In a small brushed motor, the magnets' angle to the housing sets the timing. This part fixes that angle.

- Housing: a steel can, 22.88 mm bore. Datum: the magnets' front ends, z = 0; the can's floor is at z = -1.44, with a 0.25 mm corner radius.
- Two arc magnets, each 130° and 20 mm long, face each other across the axis. This part goes in one of the gaps between them.
- A spring in the opposite gap pushes both magnets against it with 1.4 N while glue sets.
- Two stops stand in from the can's wall in front of z = 0, centred 36° to each side of the gap's middle. They leave 57.5° free between them at the wall.
- The rotor, 16.8 mm across, turns inside.
- A threaded collar for a motor screw, 3.1 mm across, stands on the can's floor up to z = -0.2, with a 0.25 mm radius at its root. Its centre is 8.5 from the axis, 17° from the gap's middle toward -y, with the gap's middle on +x.
- Required accuracy: half a degree. Needed: 200,000 a year.

Two 130° arcs leave 100°, so a body 50° wide shares the gaps equally and sets the magnets square to it. It runs the magnets' full 20 mm, which keeps them parallel.

The angle to the can comes from the stops. A foot 57° wide reaches forward between them to the can's floor, with about a quarter of a degree free on each side.

Glass-filled PBT is stiff enough for the spring's 1.4 N and is not magnetic, so it doesn't bridge the two poles as a steel piece would. Moulding gives body and foot in one shot at this volume.

The outside is 22.84 across, to slide into the 22.88 bore. A thickness of 1.1 mm leaves 1.9 to the rotor, but only 0.27 between the foot and the threaded collar's side, and 0.02 at the collar's root radius on the can's floor. A thicker foot would need a chamfer on its inner edge too, and even then could gain less than 0.27. The foot's leading outer edge has a 0.3 chamfer, which clears the can's corner radius.

The part in FreeCAD (millimetres):

```python
"""Magnet spacer. About the motor's axis, on +x. Its foot, below z = 0, is keyed between two lanced stops; the spring pushes both magnets
against its flanks, which sets the field's angle to the can."""

import FreeCAD as App
import Part
from FreeCAD import Vector

SLIP = 0.04  # on the diameter, in the can's bore
LEAD = 0.3  # lead-in chamfers
CAN_D = 24.4
SHEET = 0.76
CAN_BORE = CAN_D - 2 * SHEET
LANCE_Z = 2.2
MAGNET_L = 20
MAGNET_ARC = 130
MAGNET_SPACER_T = 1.1
MAGNET_SPACER_FOOT = 57  # degrees: it fills the arc between two lanced stops


def sector(inner_d, outer_d, arc, z, height):
    """Part of a ring, centred on +x."""
    base, axis = Vector(0, 0, z), Vector(0, 0, 1)
    wedge = Part.makeCylinder(outer_d / 2, height, base, axis, arc)
    bore = Part.makeCylinder(inner_d / 2, height, base, axis)
    return wedge.cut(bore).rotated(Vector(0, 0, 0), axis, -arc / 2)


outer = CAN_BORE - SLIP
inner = outer - 2 * MAGNET_SPACER_T
bottom = SHEET - LANCE_Z

part = sector(inner, outer, 180 - MAGNET_ARC, 0, MAGNET_L)
part = part.fuse(sector(inner, outer, MAGNET_SPACER_FOOT, bottom, -bottom)).removeSplitter()
edges = [
    e
    for e in part.Edges
    if isinstance(e.Curve, Part.Circle)
    and abs(e.Curve.Radius - outer / 2) < 1e-4
    and abs(e.CenterOfMass.z - bottom) < 1e-4
]
part = part.makeChamfer(LEAD, edges)

result = part
Part.show(result)
```
